Below a robot's sliding doors, a gap between cabin floor and outer skin needs a visible threshold. Origin: deck top, robot's middle, doors toward −x; mm.

- Outer skin: straight sides at y ±200, corner radius 76, end bowed at radius 1,400 to x −245.
- Cabin mouth: a similar curve to x −208, half width 195, corner radius 90; its floor is at z 8 and should run on level, outside a lip 30 high that keeps goods and spills in. The cabin's front edge ends at y ±167.5; beyond it the threshold reaches in to y ±169.5, in line with the door posts' inner faces.
- Side panels begin at x −163.
- The base cover's top edge is at z −6; leave an even, narrow joint.
- Doors come down to z 9; the inner one's inside face is at x −221 in the middle and x −219.2 at y ±70.
- Deck: its edge is 13 inside the outer skin; M4 threads at x −214, y ±70 and x −196, y ±156.
- Someone may rest 100 N of goods on it anywhere.
- Seen and touched by guests; wiped daily.
- 2,000 a year.

The neighbours fix the outline, so the choices left are the section and how it carries load. The sill is an injection-moulded ABS ledge with 3 mm walls. Its top is at z = 8, level with the cabin floor and 1 mm under the doors.

On its bosses alone, the ledge would span 140 mm between the two middle screws. With 100 N there, a flat 3 mm strip 36 mm wide would see about 65 MPa, more than ABS stands. A skirt along the outer edge, down to z = −5.4, makes the section an angle and brings this to about 25 MPa. The same skirt covers the deck's edge and leaves a 0.6 mm joint to the base cover.

At its outer edge the ledge alone would be too weak. There 100 N in front of a screw stands 22 mm out from the boss: even shared over 36 mm of width, that is 6 × 2,200 / (36 × 3²), about 41 MPa, which is all that ABS stands. The edge would sag by 1.9 mm, so the skirt would shut the joint and lean on the base cover. The sill's two ends would be worse off: they run on past the last screws, and 100 N on their outer corner stands 48 mm from the boss. So 15 ribs across the underside stand on the deck at z = 0, at most 40 mm apart, with one at each boss and one at each end of the sill. They are 1.8 mm thick, 60% of the wall, so they hardly show on top. The load then stands only 10 mm past the deck's edge, on a section 8 mm deep: 1,000 N·mm on a second moment of area of about 220 mm⁴ gives 8 MPa in the top and 28 MPa in a rib's foot. At the sill's ends, where a rib has ledge on one side only, its foot sees about 35 MPa. In front of a screw the edge sags by about 0.15 mm, so the joint stays open there. The ribs stand on the deck but aren't held down to it, so away from the screws the edge can still tip a little: load a first moulding with 100 N at its ends and midway between the middle screws, and see whether the joint stays open.

Four round bosses stand on the deck under the screws, so tightening doesn't bend the ledge. Their 4.5 mm holes take M4 button-head screws from above. The heads, 7.6 mm across and 2.2 mm high, stand higher than the doors' lower edge, but at least 1.4 mm behind the inner door. The upper outer edge is rounded by 2.5 mm, where hands and cloths pass. The part is drawn straight up, with no slides.

CAD program (FreeCAD, mm):

```python
"""Sill. Heights here are above the floor: the deck's top, the brief's z 0, is at z 276. Front is +x, away from the doors, and left is +y."""

import math
import FreeCAD as App
import Part
from FreeCAD import Vector

HALF_L, HALF_W, CORNER_R, END_R = 245, 200, 76, 1400
BODY = (HALF_L, HALF_W, CORNER_R)
WALL = 3
SEAM = 0.6
BASE_TOP = 270
SILL_TOP = 284
PANEL_X = 163
CLEAR = {3: 3.4, 4: 4.5, 5: 5.5, 6: 6.6, 8: 9}  # ISO 273 medium
FLOOR_Z = 272
FLOOR_T = 4
FLOOR_TOP = FLOOR_Z + FLOOR_T
SIDES = (1, -1)


def paired(*points):
    """Each point on the left, followed by its mirror image on the right."""
    return [(x, side * y) for x, y in points for side in SIDES]


POST_Y = 169.5
MOUTH = (208, 195, 90)
SILL_SCREWS = paired((-214, 70), (-196, 156))
SILL_RIBS = [(-200, y, 180) for y in range(-105, 106, 35)] + [  # x and y of the inner end, turn: one at each boss and at each end of the sill
    (x, side * (HALF_W - CORNER_R), 180 - side * turn) for x, turn in ((-PANEL_X, 15), (-PANEL_X, 44), (-PANEL_X, 67), (-PANEL_X - 2, 90)) for side in SIDES]


def block(xs, ys, zs):
    """A box between two values on each axis."""
    return Part.makeBox(*(abs(b - a) for a, b in (xs, ys, zs)), Vector(min(xs), min(ys), min(zs)))


def corner_centre(shape=BODY):
    half_l, half_w, r = shape
    return Vector(half_l - END_R + math.sqrt((END_R - r) ** 2 - (half_w - r) ** 2), half_w - r, 0)


def on_corner(turn, inset=0, shape=BODY):
    """The point of the front left corner whose normal is turn degrees from +x."""
    r, a = shape[2] - inset, math.radians(turn)
    return corner_centre(shape) + Vector(r * math.cos(a), r * math.sin(a), 0)


def end_turn(shape=BODY):
    """Where the bowed end runs into the corner."""
    return math.degrees(math.asin((shape[1] - shape[2]) / (END_R - shape[2])))


def flipped(point, x=1, y=1):
    return Vector(point.x * x, point.y * y, point.z)


def plan(z, inset=0, shape=BODY):
    """The robot from above, as a wire at height z: straight sides, round corners and slightly bowed ends."""
    corner = [on_corner(turn, inset, shape) + Vector(0, 0, z) for turn in (end_turn(shape), 45, 90)]
    curves = []
    for way in SIDES:
        curves += [
            Part.Arc(flipped(corner[0], way, -way), Vector(way * (shape[0] - inset), 0, z), flipped(corner[0], way, way)),
            Part.Arc(*[flipped(p, way, way) for p in corner]),
            Part.LineSegment(flipped(corner[2], way, way), flipped(corner[2], -way, way)),
            Part.Arc(*[flipped(p, -way, way) for p in reversed(corner)]),
        ]
    return Part.Wire([c.toShape() for c in curves])


def column(inset, z0, z1, shape=BODY):
    return Part.Face(plan(z0, inset, shape)).extrude(Vector(0, 0, z1 - z0))


def sill_ribs():
    """Drafted ribs under the ledge, which stand on the deck and run into the skirt; the cabin's mouth trims their inner ends."""
    low, high = FLOOR_TOP, SILL_TOP - WALL / 2
    corners = [(-0.8, low), (0.8, low), (0.9, high), (-0.9, high), (-0.8, low)]
    rib = Part.Face(Part.makePolygon([Vector(0, y, z) for y, z in corners])).extrude(Vector(80, 0, 0))
    ribs = [rib.rotated(Vector(0, 0, 0), Vector(0, 0, 1), turn).translated(Vector(x, y, 0)) for x, y, turn in SILL_RIBS]
    return ribs[0].multiFuse(ribs[1:]).common(column(WALL / 2, BASE_TOP, SILL_TOP))


def sill_bosses():
    """Screw bosses that narrow by 1 degree towards the deck, each turned so that its seam lies inside its rib."""
    length = SILL_TOP - 1 - FLOOR_TOP
    foot_r = 8.5 / 2 - length * math.tan(math.radians(1))
    bosses = []
    for (x, y), turn in zip(SILL_SCREWS, (0, 0, -44, 44)):
        boss = Part.makeCone(foot_r, 8.5 / 2, length)
        bosses.append(boss.rotated(Vector(0, 0, 0), Vector(0, 0, 1), turn).translated(Vector(x, y, FLOOR_TOP)))
    return bosses


sill = Part.makeLoft([plan(BASE_TOP + SEAM), plan(SILL_TOP, 0.3)], True, True)
sill = sill.makeFillet(2.5, [e for e in sill.Edges if e.CenterOfMass.z > SILL_TOP - 0.01])
sill = sill.cut(Part.makeLoft([plan(BASE_TOP, WALL), plan(SILL_TOP - WALL, WALL + 0.3)], True, True))
sill = sill.multiFuse(sill_bosses() + [sill_ribs()]).removeSplitter()
sill = sill.cut(block((-PANEL_X - SEAM, 250), (-250, 250), (0, 300)))
sill = sill.cut(column(-SEAM, BASE_TOP, 300, MOUTH).common(block((-250, 0), (-POST_Y, POST_Y), (0, 300))))
for x, y in SILL_SCREWS:
    sill = sill.cut(Part.makeCylinder(CLEAR[4] / 2, 20, Vector(x, y, BASE_TOP)))

result = sill.removeSplitter()
Part.show(result)
```
